We need the piece that holds a driven rear wheel to the frame of our picking robot. Take the wheel's axle as datum. The frame ends in a 40 x 40 mm steel tube, square to the wheel and centred over the axle, with its underside 95 mm above it. The tube can be cut to any length. The axle is 16 mm round with two flats 13 mm apart, which face forward and back. Its shoulder lies 48 mm inside the tyre's middle, and behind it there is room for up to 15 mm of grip before the M16 nut. The motor turns the axle with up to 50 N m. At worst the wheel carries 830 N, with 400 N sideways at the floor, 120 mm below the axle. Stay at least 70 mm off the floor. Indoor use, 60 a year.

The plate has to join a tube to an axle 95 mm below it, and stop that axle from turning. One flat piece of S235 does both: it is laser-cut and welds straight to the tube's end.

The hole is cut with the axle's own flats, 0.3 mm wider. They are 9.3 mm long, and each bears on one half only. Spread over that half, 50 N m presses on each with about 10.7 kN. On 4.7 x 12 mm that is 192 MPa, under the steel's 235 but not by much. The nut must be kept tight: if it is loose, the axle rocks nearly 2 degrees each way in its play and beats on the edges of the flats. The 12 mm of thickness also leaves the nut its thread.

The plate widens from 50 mm at the bottom to 60 at the top. It stands about 9 mm past the tube on each side and 8 above it, which gives the weld a ledge. Just under the tube it is 57 mm wide. There the wheel's load at 54 mm and the side force at 215 mm add up to 131 N m, or 96 MPa. Beside the axle's hole it is about 100, still well under the steel's 235. The bottom ends 25 mm below the axle, with 20 mm corners.

CAD program (CadQuery, mm):

```python
"""Axle plate. The flats of the hub motor's axle take its torque. The origin is on the axle, in the face that meets the tube; y is up, and z runs out to the wheel."""

import math
import cadquery as cq

TYRE_D = 240
AXLE_Z = TYRE_D / 2
AXLE_D = 16
AXLE_FLATS = 13
BEAM = 40
BUMPER_Z = 205
BUMPER_H = 20
LOW_RAIL_TOP = BUMPER_Z + BUMPER_H / 2
BEAM_TOP = LOW_RAIL_TOP + BEAM

AXLE_PLATE_T = 12


def flatted(d, flats):
    """A round with two flats, which look along u."""
    v = math.sqrt(d * d - flats * flats) / 2
    return (
        cq.Workplane("XY")
        .moveTo(flats / 2, -v)
        .lineTo(flats / 2, v)
        .threePointArc((0, d / 2), (-flats / 2, v))
        .lineTo(-flats / 2, -v)
        .threePointArc((0, -d / 2), (flats / 2, -v))
        .close()
    )


top = BEAM_TOP - AXLE_Z + 8

plate = (
    cq.Workplane("XY")
    .polyline([(25, -25), (30, top), (-30, top), (-25, -25)])
    .close()
    .extrude(AXLE_PLATE_T)
    .edges("|Z").edges("<Y").fillet(20)
    .edges("|Z").edges(">Y").fillet(4)
    .cut(flatted(AXLE_D + 0.3, AXLE_FLATS + 0.3).extrude(AXLE_PLATE_T))
)

result = plate
```
